Two 6001 bearings (12 x 28 x 8 mm) stand 8 mm apart in a wheel's housing, and this part keeps their inner rings at that distance. The outer rings are held apart by a sleeve 8 mm long with a 24 mm bore. The shaft, 12.005 mm at its seat, is pressed through both bearings after everything else is in the housing, so the part must by then lie nearly central without being held. It turns with the shaft and may touch only the inner rings, whose shoulders are about 17 mm across. Twenty are needed a year.

A plain ring would drop to the bottom of the sleeve and meet the incoming shaft off centre. I therefore give this one a land 23.4 mm across, which has only 0.3 mm of play all round in the 24 mm sleeve. The 0.5 mm chamfers in the bore catch a shaft that is off by that much.

Both ends step down to 16 mm for 1 mm, so they press on the inner rings alone and the land stays clear of seals and outer rings. The bore is 12.2 mm: the shaft passes freely and the bearings do the locating. The length of 8 mm matters most. If it differs from the outer sleeve's, the balls are loaded sideways, so the two are faced to match within 0.02 mm. Free-cutting steel turns cleanly to that.

CAD program (build123d, mm):

```python
"""Inner spacer."""

from build123d import *

BEARING_GAP = 8
INNER_SPACER = (12.2, 16)
SPACER_LAND_D, SPACER_STEP = 23.4, 1  # the land keeps the inner spacer in line while the axle is pressed in
LEAD_IN = 0.5


def half_section(*points):
    """The section of a round piece, as (diameter, z) corners."""
    with BuildSketch(Plane.XZ) as section:
        Polygon(*[(d / 2, z) for d, z in points], align=None)
    return section.sketch


(bore, d), c, step, end = INNER_SPACER, LEAD_IN, SPACER_STEP, BEARING_GAP
with BuildPart() as spacer:
    revolve(half_section((bore + 2 * c, 0), (d, 0), (d, step), (SPACER_LAND_D, step), (SPACER_LAND_D, end - step), (d, end - step), (d, end), (bore + 2 * c, end), (bore, end - c), (bore, c)), Axis.Z)

result = spacer.part
```
